- Sets speed and time on a laboratory instrument, by turning a bought encoder with 20 clicks a turn.
- Datum: shaft axis, with z 0 at the panel's face; mm.
- Shaft: 6 across, tip at z 10.5. From z 3.5 upward it has a flat 1.5 from the axis.
- The encoder's bushing, 7 across, stands up to z 0.5.
- The nearest key's edge lies 14.5 from the axis, and fingers must not touch it while turning.
- Detent: 15 N mm. The part must not rub on the panel, nor come off in use.
- Wiped with detergent or ethanol.
- 4,000 a year; it shows on the front of a white machine.

A diameter of 19.5, or 20.1 at the skirt's edge, leaves over 4 mm to the key, and asks only 15 / 9.75 = 1.5 N at the rim. A fingertip is thicker than that gap, so on this side it hangs over the key: it stays off while it holds the knob's upper half, but touches the key if it reaches down to the panel. So the knob as drawn misses this need. Its skirt must step out at the foot into a hollow collar 27 across, with its top 4 above the panel. That stops the finger above the key, which is raised only 0.4, stays 14.5 - 13.5 = 1 clear of the key's edge, and leaves 9.8 of the height to grip. With a height of 13 there is enough to grip, and a shallow dimple in the top lets one finger spin it.

I mould it in white ABS, gated at the skirt's lower edge. A solid knob would sink, so it is cored from behind, leaving a skirt just under 2 thick round a central socket.

The socket is D-shaped and slightly loose on the shaft. Three crush ribs take up the play with a bite of 0.15, so it presses on without a screw. They begin 3.2 above the skirt's lower edge, which is 4 above the panel, beyond the shaft's round part, where the bore is widened to 6.5.

The socket is 9.7 deep. Pushed home on the shaft's tip, the knob therefore stands 0.8 off the panel and clears the bushing by 0.3.

The part in build123d (millimetres):

```python
"""Knob. Here z 0 is the skirt's lower edge, 0.8 above the panel's face."""

from math import radians, tan
from build123d import *

RIB_CRUSH = 0.15
KNOB_D = 19.5
KNOB_H = 13
UP = (Align.CENTER, Align.CENTER, Align.MIN)


def turned(*profile):
    """A solid of revolution from (r, z) corners."""
    with BuildPart() as part:
        with BuildSketch(Plane.XZ):
            Polygon(*profile, align=None)
        revolve()
    return part.part


def peg(d, low, high, draft=0.6):
    """A drafted boss or core pin: d across at low, widening toward high."""
    return turned((0, low), (d / 2, low), (d / 2 + abs(high - low) * tan(radians(draft)), high), (0, high))


def crush_ribs(radius, angles, low, high, side=1):
    """Ribs that bite on a shaft of this radius, or with side -1 in a hole, with a lead-in at their lower end."""
    rib = turned((0, low), (0.2, low), (0.5, low + 0.8), (0.5, high), (0, high))
    return [Rot(0, 0, angle) * Pos(radius + side * (0.5 - RIB_CRUSH), 0) * rib for angle in angles]


with BuildPart() as knob:
    Cone(KNOB_D / 2 + 0.3, KNOB_D / 2, KNOB_H, align=UP)
    fillet(knob.edges().group_by(Axis.Z)[-1], 1.5)
    with Locations((-5, -0.5, KNOB_H + 5.3)):  # finger dimple
        Sphere(6, rotation=(90, 0, 0), mode=Mode.SUBTRACT)
    # Cored from behind, with a socket for the 6 mm flatted shaft
    add(turned((4.6, 0), (KNOB_D / 2 - 1.6, 0), (KNOB_D / 2 - 1.85, KNOB_H - 2.5), (4.8, KNOB_H - 2.5)), mode=Mode.SUBTRACT)
    with BuildSketch():
        Circle(3.2)
        with Locations((0, 3.6)):
            Rectangle(7, 4, mode=Mode.SUBTRACT)
    extrude(amount=KNOB_H - 3.3, taper=0.6, mode=Mode.SUBTRACT)
    add(peg(6.5, 3.2, 0), mode=Mode.SUBTRACT)
    add(crush_ribs(3, (190, 270, 350), 3.2, KNOB_H - 3.3))

result = knob.part
```
